The flight control board of our unmanned helicopter hangs under the cabin floor and needs a housing. The floor itself, a 2 mm aluminium sheet, is the lid.

Datum: the floor's underside, at the middle of the board. The board is 120 wide, 150 long and 1.6 thick, with holes for M3 screws at 54 to each side and 69 fore and aft. Its plugs and the bends of their leads need 45 above it, its solder joints 8 below. The leads go up through two 32 mm holes in the floor, 45 to each side and 35 aft. The grommets in these holes stand 3 down from the floor, and over the board so do six M4 screw heads, by 2.2, which hold the radio and the fuel pump.

There is room for 190 of width, 137 forward, 145 aft and 100 down. Expect spray, stones from the skids, and condensation inside; the aircraft parks 5° nose up. A failed board means a lost aircraft. 30 a year, no tooling.

With the floor as lid, the housing is an open tub. I mill it from one block of 6061-T6: no seam below the rim, no tool to pay for, and 3 mm of metal against stones. It is tumbled, so no edge cuts a hand or a lead, and anodised black.

- Outside: 160 × 230 × 66 mm, inside the room on all sides.
- Pocket: 3 mm walls and floor. Its corners are cut off at 45°, which leaves solid metal for an M4 thread in each corner of the rim. Inner radii of 9 mm let a stout cutter reach the 63 mm depth.
- Board: four posts, 9 mm across and 11 mm high, tapped M3. They keep the solder joints off the floor and leave 50 mm above the board for plugs and leads, or 47 mm under the grommets.
- Drain: a 6 mm hole in the floor near the rear wall, since parked nose up the water runs aft.
- Rim: its screws are up to 214 mm apart, and between them spray would creep in under the 2 mm sheet if the rim were left bare. I seal it with an unbroken 2 mm bead of neutral-cure silicone all round, inside the screws, laid just before the tub is screwed up. It is a low-volatile grade for electronics, since the vapour of common silicone can foul the contacts of the board's relay. Whoever opens the tub must clean both faces and lay a new bead.
- Lead holes: the grommets' bores are 26 mm wide, and even nine leads of 4 mm fill only a fifth of one. The frame's side plates have windows just above the floor, so spray would drop through open bores onto the board. I close each bore with a plug of closed-cell foam round the leads, covered from above with the same silicone, once the tub is up. This holds the leads fast, so the foam must come out before the tub is lowered again, and new foam and silicone go in afterwards.

The part in FreeCAD (millimetres):

```python
"""Control box. An open tub under the floor, from its rim down; a bead of silicone seals the rim at assembly."""

import FreeCAD as App
import Part
from FreeCAD import Vector

CONTROL_SIZE = (160, 230, 66)
BOARD_Z = -52
BOARD_HOLES = [(x, y) for x in (-54, 54) for y in (-69, 69)]
CONTROL_BOLTS = [(x, y) for x in (-72, 72) for y in (-107, 107)]
PITCH = {3: 0.5, 4: 0.7, 5: 0.8, 6: 1, 8: 1.25, 10: 1.5, 12: 1.75}


def pad(corners, r, start, end):
    """A prism on a polygon of (x, y), its upright edges rounded to r."""
    points = [Vector(x, y, start) for x, y in corners]
    prism = Part.Face(Part.makePolygon(points + points[:1])).extrude(Vector(0, 0, end - start))
    return prism.makeFillet(r, [e for e in prism.Edges if e.BoundBox.ZLength > 1])


def tap(centres, d, start, end):
    """Blind threads from start down to end, drilled two pitches deeper."""
    core = (d - PITCH[d]) / 2
    floor = end - 2 * PITCH[d]
    tip = 0.6 * core
    tools = []
    for x, y in centres:
        thread = Part.makeCylinder(d / 2, start - end, Vector(x, y, end))
        drilled = Part.makeCylinder(core, start - floor, Vector(x, y, floor))
        point = Part.makeCone(0, core, tip, Vector(x, y, floor - tip))
        tools.append(thread.multiFuse([drilled, point]).removeSplitter())
    return tools


w, d, h = CONTROL_SIZE
x, y = w / 2 - 3, d / 2 - 3

part = pad([(-w / 2, -d / 2), (w / 2, -d / 2), (w / 2, d / 2), (-w / 2, d / 2)], 9, -h, 0)

right = [(x - 22, -y), (x, -y + 22), (x, y - 22), (x - 22, y)]
left = [(-u, v) for u, v in reversed(right)]
part = part.cut(pad(right + left, 9, -h + 3, 0))

posts = [Part.makeCylinder(9 / 2, BOARD_Z + h - 3, Vector(u, v, -h + 3)) for u, v in BOARD_HOLES]
part = part.multiFuse(posts).removeSplitter()

part = part.cut(Part.makeCylinder(6 / 2, 3, Vector(0, y - 8, -h)))  # drain
for tool in tap(CONTROL_BOLTS, 4, 0, -9) + tap(BOARD_HOLES, 3, BOARD_Z, BOARD_Z - 7.5):
    part = part.cut(tool)

result = part.removeSplitter()
Part.show(result)
```
